Three see-through blue nozzles decorate the tail of a toy satellite, 300,000 a year in all. Each plugs into a hole 2 mm across that runs right through a flat wall 1.8 mm thick, and the holes are 7.3 mm apart. A child pushes the nozzle in with finger and thumb. It must then stay there through play with nothing else to hold it, indoors.

Holding is the hard part, since one short peg does it all. The peg is 1.8 mm long and its core is 0.1 mm under the hole. It has eight crush ribs instead of the four that would do where several pegs share a piece; at about 11 N for four, that is some 22 N to push home.

The bell is 4.8 mm long and opens from 3.2 mm at the wall to 4.6 mm at the mouth, which leaves 2.7 mm to the next one. A hollow 2.2 mm deep makes it read as a nozzle and leaves a 0.9 mm wall at the mouth.

Tinted polycarbonate from a polished cavity gives the clear blue. The mould opens along the axis and parts at the mouth, the widest point, so the outside carries no seam along its length.

CAD program (build123d, mm):

```python
"""Thruster."""

import math
from build123d import *

PEG_DRAFT = 0.6  # degrees, on pegs, and on sockets that are deeper than 3
CLEAR = 0.1  # a peg's tapered core is this much thinner than its socket, so that within the moulds' scatter only its ribs grip
CRUSH, RIB = 0.1, 0.3  # crush ribs stand this much over their bore, and four take about 11 N to push home; half their width at the root
FIRM = 8  # ribs on a peg that holds a piece by itself
GAP = 0.1  # between faces that pass each other
LEAD = 0.3  # lead-in chamfers
PIN_D = 2.0
ADD = Mode.ADD
ASIDE = Mode.PRIVATE
Z = Vector(0, 0, 1)


def facing(at, way):
    return Plane(origin=Vector(at), z_dir=way)


def outline(corners):
    """A face through corners (u, v), or (u, v, radius) where they are rounded."""
    spots, bends, edges = [Vector(c[0], c[1]) for c in corners], [], []
    for k, (p, c) in enumerate(zip(spots, corners)):
        a, b = (spots[k - 1] - p).normalized(), (spots[(k + 1) % len(spots)] - p).normalized()
        r, half = c[2] if len(c) > 2 else 0, math.radians(a.get_angle(b)) / 2
        bends.append((p + a * (r / math.tan(half)), p + (a + b).normalized() * (r / math.sin(half) - r), p + b * (r / math.tan(half))) if r else (p,))
    for bend, following in zip(bends, bends[1:] + bends[:1]):
        if len(bend) == 3:
            edges.append(Edge.make_three_point_arc(*bend))
        if (following[0] - bend[-1]).length > 1e-5:
            edges.append(Edge.make_line(bend[-1], following[0]))
    return upward(Face(Wire(edges)))


def upward(face):
    return face if face.normal_at().Z > 0 else -face


def turn(profile, plane=Plane.XY, mode=ADD, arc=360, start=0):
    """Revolves corners (radius, height) about the plane's normal."""
    face = plane.location * Rot(0, 0, start) * Plane.XZ.location * outline(profile)
    return place(revolve(face, Axis(plane.origin, plane.z_dir), arc, mode=ASIDE), mode)


def place(shape, mode=ADD):
    shape = Compound(shape) if isinstance(shape, list) else shape
    if mode != ASIDE:
        add(shape, mode=mode)
    return shape


def narrowing(length, draft):
    return length * math.tan(math.radians(draft))


def ribs(at, way, d, length, draft=0, count=4, start=0, sunk=0):
    """V-ribs on what is pressed for good into a bore of d. They ramp down toward its tip, and are crushed to whatever size the bore has."""
    crest, ramp = (d + CRUSH) / 2, min(0.6, length / 3)
    stations = [(-sunk, crest + narrowing(sunk, draft)), (length - ramp, crest - narrowing(length - ramp, draft)), (length, crest - narrowing(length, draft) - CRUSH)]
    for k in range(count):
        frame = Plane(facing(at, way).location * Rot(0, 0, start + 360 * k / count))
        loft([frame.offset(z) * outline([(r - RIB, -RIB), (r, 0), (r - RIB, RIB)]) for z, r in stations], ruled=True)


def stub(at, way, d, length, draft=0, sunk=0.3):
    """A pin with a lead-in; its root is sunk into what it stands on."""
    tip, lead = d / 2 - narrowing(length - LEAD, draft), min(LEAD, d / 8)
    turn([(0, -sunk), (d / 2 + narrowing(sunk, draft), -sunk), (tip, length - LEAD), (tip - lead, length), (0, length)], facing(at, way))


def peg(at, way, d, length, draft=0, sunk=0.3, count=4, start=0):
    """A ribbed peg that is pressed into a socket of diameter d."""
    stub(at, way, d - CLEAR, length, PEG_DRAFT, sunk)
    ribs(at, way, d, length - LEAD - GAP, draft, count, start, min(sunk, 0.3))


with BuildPart() as part:
    turn([(0, 0), (1.6, 0), (1.7, 1.5), (2.2, 3.2, 2), (2.3, 4.8), (1.4, 4.8), (1.1, 2.6), (0, 2.6)])
    peg((0, 0, 0), -Z, PIN_D, 1.8, count=FIRM)

result = part.part
```
